Between a mower's sealed chassis and the motor cup that slides up and down through its floor, water must stay out over the full 30 mm of travel. Heights count from the top of the floor's collar, which is 75 mm across outside and 7 mm high.

The cup is 68 mm across, and its 86 mm flange has its underside at 17.6 mm in the lowest position and 47.6 mm in the highest. Other parts leave a radius of 52 mm free round the axis. Cable ties 3.6 mm wide are available for both ends. The cup does not turn, and the owner moves it by hand, so the seal must yield easily. Damp, grass juice and summer heat; 100,000 a year.

A sliding lip would drag on a moulded cup and wear with grit, so a folded sleeve is the better seal. EPDM stands weather, and a 1.1 mm wall keeps the force at the owner's hand low.

The cuffs are moulded small, 74 mm for the collar and 67.1 mm for the cup, so they grip before the ties go on. They are 7.5 and 6 mm long, which leaves room for a tie on each.

Two outward folds lie between them. At the lowest position they have 17.6 − 6 − 1 = 10.6 mm and need about 8 mm. At the highest they must span 40.6 mm, and their four walls measure 47 mm, so they are never pulled straight. As moulded they stay 2.5 mm off the cup inside and within 45 mm radius outside; pressed together at the lowest position they spread to about 49 mm, still inside the 52 mm.

The sleeve is pressed on a mandrel. To strip it, the 73 mm waist stretches over 87 mm, or 19%, which rubber allows.

The model, in CadQuery:

```python
"""Bellows, as moulded. Here z counts from the ground under the mower's wheels: the collar's top, from which the brief counts, lies at z = 79."""

import math
import cadquery as cq

WALL = 3.4
TUB_WALL = 4
FLOOR_Z = 68
CUT_Z = 45
CUP_TOP = 80
CUP_D = 68
COLLAR_TOP = 79
BELLOWS_WALL = 1.1


def steps(first, last, count):
    return [first + (last - first) * k / (count - 1) for k in range(count)]


def outline(corners):
    """A closed profile through corners (u, v) or (u, v, radius), from a sharp first corner."""
    points = [cq.Vector(*c[:2]) for c in corners]
    profile = cq.Workplane("XZ").moveTo(*corners[0])
    for k in range(1, len(corners)):
        p, r = points[k], sum(corners[k][2:])
        if not r:
            profile = profile.lineTo(p.x, p.y)
            continue
        a, b = (points[k - 1] - p).normalized(), (points[(k + 1) % len(points)] - p).normalized()
        half = a.getAngle(b) / 2
        start, end = p + a * (r / math.tan(half)), p + b * (r / math.tan(half))
        middle = p + (a + b).normalized() * (r / math.sin(half) - r)
        profile = profile.lineTo(start.x, start.y).threePointArc((middle.x, middle.y), (end.x, end.y))
    return profile.close()


def turned(profile):
    """A profile (radius, height) revolved about an upright axis."""
    return outline(profile).revolve(360, (0, 0), (0, 1))


def bent_strip(path, thick, radius):
    """The side view of a strip that lies to the right of a path of straights, with that inside radius at its bends."""
    ways = [(cq.Vector(*b) - cq.Vector(*a)).normalized() for a, b in zip(path, path[1:])]
    near, far = [], []
    for p, a, b in zip(path, ways[:1] + ways, ways + ways[-1:]):
        q, turn = cq.Vector(*p) + cq.Vector(a.y + b.y, -a.x - b.x) * (thick / (1 + a.dot(b))), a.cross(b).z
        near.append((*p, radius + thick * (turn < 0)) if turn else p)
        far.append((q.x, q.y, radius + thick * (turn > 0)) if turn else (q.x, q.y))
    return near + far[::-1]


def bellows_line():
    """The inside of the bellows from the collar up to the cup's flange. Its folds lie flat in 8 mm, and have 10.6 at the lowest cut."""
    low, high, top = CUP_D / 2 + 3, CUP_D / 2 - 0.45, CUT_Z + CUP_TOP - WALL
    folds = steps(COLLAR_TOP + 1, top - 6, 5)
    return [(low, FLOOR_Z + TUB_WALL + 0.5), (low, folds[0]), (43.5, folds[1]), (36.5, folds[2]), (43.5, folds[3]), (high, folds[4]), (high, top)]


result = turned(bent_strip(bellows_line(), BELLOWS_WALL, 0.6))
```
